Hang the top of a small shock absorber from the underside of a robot's frame rail. The rail has a lengthwise slot, 6.2 mm wide with lips 1.6 mm deep, which takes M5 nuts, and the screw must be driven straight from below. The shock pivots on an M4 screw that runs parallel to the slot, directly under it and 10 mm below the rail. The pivot's 9 mm sleeve clamps against the bracket's outer face, and the shock's centre is 18 mm out from that face. It pushes upward with 106 N at full travel. The wheel carrier below rises to 31 mm under the rail, and there is 36 mm of length along the rail behind the outer face. The bracket must not turn on its single screw. Eight go on each robot, 2,400 a year.

An angle does this with least metal: a foot under the rail and a lug for the pivot. I saw it from 6061-T6 angle and mill the rest.

The shock sits outside the lug and pries the foot down at its far end. With the screw 15 mm behind the outer face, it holds 106 × 18 / 15 = 127 N, which is little for an M5. The foot is 23 mm long and 3.5 thick.

The lug is 5 mm thick and 20 wide. Past its 4.1 mm hole, 106 N at 20.5 mm from its mid-plane gives about 33 MPa. A 3 mm fillet joins it to the foot. Its lower end is rounded about the pivot and reaches 20 mm below the rail, 11 clear of the carrier.

A tongue on the foot, 6 wide, 9 long and 1.2 high, enters the rail's slot. It keeps the bracket square, so one screw is enough.

The model, in build123d:

```python
"""Shock bracket. The foot lies under the rail at z = 0, the lug's outer face at y = 0."""

from build123d import *

FRAME_TOP = 195
CELL = 20
RAIL_UNDER = FRAME_TOP - CELL
CLEAR = {3: 3.4, 4: 4.5, 5: 5.5, 6: 6.6}  # clearance holes
SHOCK_TOP = 165
STUD_BORE = 4.1
LUG_T, FOOT_L, FOOT_T, FOOT_HOLE, LUG_FILLET = 5, 23, 3.5, 15, 3
TONGUE = (6, 9, 1.2)  # in the rail's slot


def bracket_angle(leg, stock=0):
    """Section of the angle that the shock brackets are sawn from, with so much stock on its foot."""
    with BuildSketch() as angle:
        Polygon((0, stock), (-FOOT_L, stock), (-FOOT_L, -FOOT_T), (-LUG_T, -FOOT_T), (-LUG_T, -leg), (0, -leg), align=None)
        fillet(angle.vertices().sort_by_distance((-LUG_T, -FOOT_T))[0], LUG_FILLET)
    return angle.sketch


drop = RAIL_UNDER - SHOCK_TOP
with BuildPart() as bracket:
    extrude(Plane.YZ * bracket_angle(FOOT_L), CELL / 2, both=True)
    with BuildSketch(Plane.XZ):
        SlotCenterToCenter(2 * drop, CELL, rotation=90)
    extrude(amount=FOOT_L, mode=Mode.INTERSECT)
    Box(*TONGUE, align=(Align.CENTER, Align.MAX, Align.MIN))
    with Locations((0, -FOOT_HOLE)):
        Hole(CLEAR[5] / 2)
    with Locations(Plane.XZ * Pos(0, -drop)):
        Hole(STUD_BORE / 2)

result = bracket.part
```
